Close the top of a valve's air cylinder, 38.1 mm across, and hold its spring. The cylinder's rim is the datum. It has an M36 x 1 thread down to -9.4 mm and, from -11.4 mm, a 34.6 mm bore to centre the part, with a vent whose upper edge is at -14.6 mm and must stay open.

The spring is 24 mm outside, 17 mm inside and 33 mm long when free. It stands on a piston at -37.6 mm and must be held at 24 mm. The piston's 7.94 mm spigot reaches -13.1 mm and carries an O-ring at -16.1 mm; a 14 mm shim round it, with its top at -20.35 mm, must be stopped after 0.75 mm of lift. Pilot air of up to 6 bar comes in through a bought M5 fitting with a 4 mm thread. The upward load reaches 970 N. The part must come off safely. 3,000 a year.

Safe removal sets the length. The spring is compressed by 9 mm, so the threaded part reaches down 11.2 mm: the cap starts by hand, and when it is unscrewed with the pilot air off, the spring is slack before the thread lets go. With 6 bar on, the piston follows the cap up and keeps the spring pressed, and the cap is thrown off with some 500 N. So the air must be shut off and its tube pulled out before the cap is turned, and the service sheet must say so. The valve's gas line must be shut off and emptied first too, because this spring holds the valve shut.

Under the thread a 34.55 mm register centres the cap. The spring seats at -13.6 mm, which gives it 24 mm and clears the vent. A 16 mm nose goes on down inside the coils to -19.6 mm, where it stops the shim after 0.75 mm. The nose holds an 8 mm bore, 13 mm deep, in which the spigot's O-ring runs; a taper at its mouth leads the ring in.

The M5 port opens into that bore from the top and is 8.4 mm deep. The head is only 1.8 mm thick, with two flats 36.5 mm apart for a 1 7/16 inch spanner.

It is turned from 303, with register, thread and guide in one chucking so that they share an axis.

The model, in build123d:

```python
"""Cap."""

from build123d import *

ROD_BORE = 8
BREAK = 0.3
LEAD_D, LEAD_H = 0.8, 0.7  # 30 degree lead-ins for the O-rings
THREAD_LEAD = 0.7
RELIEF_W = 2
RELIEF_UNDER = 1.6
SHELL_D = 38.1
SHELL_TOP = 96.6
CAP_THREAD = 36
REGISTER_D = 34.6
PISTON_H = 5
UPPER_Z = 54
SPRING_FITTED = 24
SPRING_GUIDE_D, SPRING_LEAD = 16, 1
CAP_H = 1.8
CAP_FLATS = 36.5
CAP_THREAD_L = 11.2  # longer than the spring's 9 of preload: the cap starts by hand and, with the air off, comes off unloaded
OPEN_STOP_Z, CAP_BORE_H, REGISTER_PLAY = 77, 13, 0.05
PILOT_THREAD = 5
SPRING_Z = UPPER_Z + PISTON_H


def outline(corners):
    """Corners (diameter, z) or (diameter, z, chamfer) of a turned contour, as points (radius, z)."""
    points = [Vector(c[0] / 2, c[1]) for c in corners]
    result = []
    for i, (point, corner) in enumerate(zip(points, corners)):
        sides = (points[i - 1], points[(i + 1) % len(points)])
        result += [point + (side - point).normalized() * corner[2] for side in sides] if corner[2:] else [point]
    return [(p.X, p.Y) for p in result]


def half_section(corners):
    with BuildSketch(Plane.XZ) as sketch:
        Polygon(*outline(corners), align=None)
    return sketch.sketch


def groove(d, root_d, z, width):
    """Section of a groove from the diameter d to its root, its middle at z."""
    return half_section([(root_d, z - width / 2), (d, z - width / 2), (d, z + width / 2), (root_d, z + width / 2)])


CAP_FOOT, CAP_SEAT = OPEN_STOP_Z - SHELL_TOP, SPRING_Z + SPRING_FITTED - SHELL_TOP
CAP_PILOT_D = REGISTER_D - REGISTER_PLAY
CAP_OUTSIDE = [(SPRING_GUIDE_D, CAP_FOOT, SPRING_LEAD), (SPRING_GUIDE_D, CAP_SEAT), (CAP_PILOT_D, CAP_SEAT, BREAK),
               (CAP_PILOT_D, -CAP_THREAD_L), (CAP_THREAD, THREAD_LEAD - CAP_THREAD_L), (CAP_THREAD, 0), (SHELL_D, 0, BREAK)]
CAP_GUIDE = [(ROD_BORE + LEAD_D, CAP_FOOT), (ROD_BORE, CAP_FOOT + LEAD_H), (ROD_BORE, CAP_FOOT + CAP_BORE_H)]
CAP_RELIEF = (CAP_THREAD, CAP_THREAD - RELIEF_UNDER, -RELIEF_W / 2, RELIEF_W)

with BuildPart() as cap:
    revolve(half_section([*CAP_OUTSIDE, (SHELL_D, CAP_H, BREAK), (0, CAP_H), (0, CAP_FOOT + CAP_BORE_H), *CAP_GUIDE[::-1]]))
    revolve(groove(*CAP_RELIEF), mode=Mode.SUBTRACT)
    Hole(PILOT_THREAD / 2)
    with PolarLocations(CAP_FLATS / 2, 2):
        Box(SHELL_D, SHELL_D, CAP_H, align=(Align.MIN, Align.CENTER, Align.MIN), mode=Mode.SUBTRACT)

result = cap.part
```
